A toy robot's arm is a hollow shell, open toward the body. This part closes it below the shoulder and keeps the hand in. Datum: the shoulder axis; x outward from the robot's middle, front at -y, z up.

- Arm shell: rim at x 36, walls 1.8, open from z -12 down to about -60. Two bosses, 4.6 across, end at x 39.5 at (y, z) = (10, -31.5) and (1.5, -49), for 2.3 mm screws with heads 4.4 x 1.9.
- Hand: its wrist tongue sits in a notch of the shell at y -8.4, z -52.5. The tongue's inner face is at x 37.4 and mustn't rattle.
- Pulls outward go into the shell. Only knocks push the hand inward; allow 15 N at the wrist.
- The arm swings close to the body, so nothing may stand out past x 36.
- Blue, 100,000 a year.

The cover lies inside the shell's rim instead of on top of it. Its outer face is then flush at x 36 and clears the body, and the rim hides the joint. It follows the shell's inner outline with 0.15 of play.

The tongue sets the thickness: from x 36 to 37.3 the plate is 1.3 thick and stops 0.1 short of the hand. That holds the wrist without clamping it, so no separate fastener is needed there. The lower screw sits about 10 from the wrist, close to where the hand pushes.

A plate of 1.3 can't sink a screw head 1.9 high. Two round bosses, 7.2 across, therefore run back to the shell's own bosses at x 39.5. Their wells are 2.2 deep and leave 1.3 of floor under each head. It's moulded in the same blue ABS as the shell, and opens along x.

The part in build123d (millimetres):

```python
"""Right arm cover. It is drawn for the left arm and mirrored, so outward is -x in the result: the brief's x 36 lies at -36."""

import functools
import math
from build123d import *

SIDE = Plane.YZ  # sketches in y and z, heights along x
LIMB_WALL = 1.8
LIMB_DRAFT = 1.5
PIN_DRAFT = 0.6
CLEAR = 2.5
WELL = 4.8
WELL_BOSS = 7.2
ARM_RIM = 36
CAP_BOTTOM = [(20, -14.2), (70, -12.4), (70, 26), (20, 26)]
UPPER_ARM = ([(-4.3, -24, 2, 2), (14.5, -24, 2, 7), (14.5, -8, 2, 2), (-4.3, -8, 2, 7)], 51.2, 8)
ARM_RING = ([(-5, -29.5, 4.5, 3.5), (16, -29.5, 4.5, 7), (16, -17.8, 4.5, 3.5), (-5, -17.8, 4.5, 7)], 52.8, 9)
FOREARM = ([(-14.8, -44.5, 2.5, 2), (-2, -60.5, 3, 4), (18.5, -38, 7, 4), (12, -26.3, 5, 3), (-3.8, -28.2, 2, 3)], 53.3, 4)
ARM_DISCS = [(10, -31.5, 8.7, 55.8, 3), (1.5, -49, 6.7, 55.2, 1.5)]
ARM_RIBS = [(-4, -32.6, 4, 51.3, 3.2), (-9, -39.6, 4, 51.5, 3.2)]
ELBOW = ([(-3, -38, 2, 2), (13.2, -38, 2, 2), (13.2, -20, 2, 2), (-3, -20, 2, 2)], 51, 8)  # links the hollows of ring and forearm
COVER, COVER_SCREWS, COVER_SEAT = 1.3, [disc[:2] for disc in ARM_DISCS], 2.2


def lean(depth, draft):
    return depth * math.tan(math.radians(draft))


def frame(u0, u1, v0, v1, radius=0):
    (u0, u1), (v0, v1) = sorted((u0, u1)), sorted((v0, v1))
    return [(u0, v0, radius), (u1, v0, radius), (u1, v1, radius), (u0, v1, radius)]


def drawn_in(corners, insets):
    """The corners of a counter-clockwise polygon whose sides have each moved in by their own amount."""
    ways = [(b - a).normalized() for a, b in zip(corners, corners[1:] + corners[:1])]
    return [corner + (ways[k] * insets[k - 1] - ways[k - 1] * insets[k]) / ways[k - 1].cross(ways[k]).Z for k, corner in enumerate(corners)]


def outline(rows, wall=0.0):
    """A face through rows (u, v) or (u, v, corner radius), counter-clockwise, drawn in by wall."""
    corners = [Vector(row[0], row[1]) for row in rows]
    corners = drawn_in(corners, [wall] * len(rows)) if wall else corners
    ends, arcs = [], []
    for k, (row, p) in enumerate(zip(rows, corners)):
        a, b = (corners[k - 1] - p).normalized(), (corners[(k + 1) % len(rows)] - p).normalized()
        if len(row) > 2 and row[2]:
            radius, half = max(row[2] - math.copysign(1, b.cross(a).Z) * wall, 0.3), math.radians(a.get_angle(b)) / 2
            ends.append((p + a * radius / math.tan(half), p + b * radius / math.tan(half)))
            arcs.append(Edge.make_three_point_arc(ends[-1][0], p + (a + b).normalized() * radius * (1 / math.sin(half) - 1), ends[-1][1]))
        else:
            ends.append((p, p))
    return Face(Wire(arcs + [Edge.make_line(p[1], q[0]) for p, q in zip(ends, ends[1:] + ends[:1])]))


def prism(rows, foot, top, at=Plane.XY, draft=0.0, wall=0.0):
    """The outline from height foot to top over a plane. It narrows toward top by draft; a negative draft widens it."""
    low = at.offset(foot) * outline(rows, wall)
    if not draft:
        return Solid.extrude(low, at.z_dir * (top - foot))
    high = at.offset(top) * outline(rows, wall + lean(abs(top - foot), draft))
    return Solid.make_loft([low.outer_wire(), high.outer_wire()], ruled=True)


def turned(rows, at=Plane.XY, u=0, v=0, wall=0.0):
    """Rows (radius, height, corner radius) revolved about the normal of a plane, through its point u, v. wall draws in all but the axis."""
    centre = at.from_local_coords((u, v, 0))
    section = outline(rows_in(rows, wall) if wall else rows)
    return Solid.revolve(Plane(centre, at.x_dir, -at.y_dir) * section, 360, Axis(centre, at.z_dir))


def rows_in(rows, wall):
    corners = [Vector(row[0], row[1]) for row in rows]
    insets = [wall if a.X or b.X else 0 for a, b in zip(corners, corners[1:] + corners[:1])]
    return [(round(p.X, 6), p.Y, max(row[2] - wall, 0.3) if len(row) > 2 else 0) for p, row in zip(drawn_in(corners, insets), rows)]


def post(u, v, d, tip, root, at=Plane.XY, draft=PIN_DRAFT):
    """A boss, or the core pin of a hole: d across at height tip, thicker toward root."""
    return turned([(0, tip), (d / 2, tip), (d / 2 + lean(abs(root - tip), draft), root), (0, root)], at, u, v)


def puck(u, v, radius, top, edge, foot, wall=0.0, dome=0.3):
    """A slightly domed disc along x with a rounded edge. With wall: the room inside."""
    return turned([(0, foot - wall), (radius - wall, foot - wall), (radius - wall - lean(top - foot, LIMB_DRAFT), top - wall - dome, max(edge - wall, 0.3)), (0, top - wall)], SIDE, u, v)


def pad(rows, top, crown, foot, wall=0.0, slope=(0, 0), full=0.7, draft=LIMB_DRAFT, at=SIDE, past=6):
    """A drafted body with rounded corners and a rounded shoulder, from height foot to top over a plane.

    rows, counter-clockwise: (u, v, reach of the corner's round, width of the shoulder on the side that starts there).
    crown: the shoulder's height. full: 0.7 rounds it like a circle, less flattens it. slope: the top's rise along u and v.
    With wall: the room inside, which runs past the foot.
    """
    n, corners = len(rows), [Vector(row[0], row[1]) for row in rows]
    middle = sum(corners, Vector()) / n
    sides_of = lambda points: [b - a for a, b in zip(points, points[1:] + points[:1])]
    base = sides_of(drawn_in(corners, [wall] * n))
    turns = [math.radians(base[k - 1].get_angle(base[k])) / 2 for k in range(n)]
    reach = [max(rows[k][2] - wall * math.tan(turns[k]) * math.copysign(1, base[k - 1].cross(base[k]).Z), 0.4) for k in range(n)]

    def ring(insets, height, sloped=True):
        points = drawn_in(corners, insets)
        sides = sides_of(points)
        flat = [q for k, p in enumerate(points) for q in (p - sides[k - 1] * (reach[k] / base[k - 1].length), p, p + sides[k] * (reach[k] / base[k].length))]
        return [at.from_local_coords((q.X, q.Y, height + sloped * (q - middle).dot(Vector(*slope)))) for q in flat]

    inset = lambda height: wall + lean(height - foot, draft)
    low, knee = foot - past * bool(wall), top - max(crown, wall + 0.5)
    rings = [ring([inset(low)] * n, low, False), ring([inset(knee)] * n, knee), ring([inset(top)] * n, top - wall), ring([max(row[3], inset(top) + 0.4) for row in rows], top - wall)]
    faces, rims = [], ([], [])
    for k in range(n):
        for picks, across in (((3 * k, 3 * k + 1, 3 * k + 2), (1, math.cos(turns[k]), 1)), ((3 * k + 2, (3 * k + 3) % (3 * n)), (1, 1))):
            for levels, along in ((rings[:2], (1, 1)), (rings[1:], (1, full, 1))):
                faces.append(Face.make_bezier_surface([[level[i] for i in picks] for level in levels], [[a * b for b in across] for a in along]))
            for rim, level in zip(rims, (rings[0], rings[3])):
                rim.append(Edge.make_bezier(*(level[i] for i in picks), weights=list(across)))
    return Solid(Shell(faces + [Face(Wire(rim)) for rim in rims])).fix()


def mirrored(part):
    with BuildPart() as other:
        add(part)
        mirror(about=SIDE, mode=Mode.REPLACE)
    return other.part


def lower_arm_forms(wall=0.0):
    """Upper arm, ring and forearm with its discs and ribs. With wall: the room inside."""
    pads = [pad(*form, ARM_RIM, wall) for form in (UPPER_ARM, ARM_RING, FOREARM, *([ELBOW] if wall else []))]
    discs = [puck(y, z, *disc, ARM_RIM, wall, 0.8).rotate(Axis((0, y, z), (1, 0, 0)), 180) for y, z, *disc in ARM_DISCS]
    return [*pads, *discs, *(puck(*rib, ARM_RIM, wall, 0) for rib in ARM_RIBS)]


@functools.cache
def make_left_arm_cover():
    """The inner arm shell: it lies flush in the outer one and traps the wrist."""
    seat = ARM_RIM + COVER_SEAT
    with BuildPart() as cover:
        add(lower_arm_forms(LIMB_WALL + 0.15))
        add(prism(frame(-30, 30, -70, CAP_BOTTOM[0][1] + 1.5), ARM_RIM, ARM_RIM + COVER, SIDE), mode=Mode.INTERSECT)
        add([post(y, z, WELL_BOSS, seat + COVER, ARM_RIM + 0.5, SIDE, 2) for y, z in COVER_SCREWS])
        add([cut for y, z in COVER_SCREWS for cut in (post(y, z, WELL, seat, ARM_RIM - 1, SIDE, 2), post(y, z, CLEAR, seat - 1, seat + 2, SIDE, 0))], mode=Mode.SUBTRACT)
    return cover.part


@functools.cache
def make_right_arm_cover():
    return mirrored(make_left_arm_cover())


result = make_right_arm_cover()
```
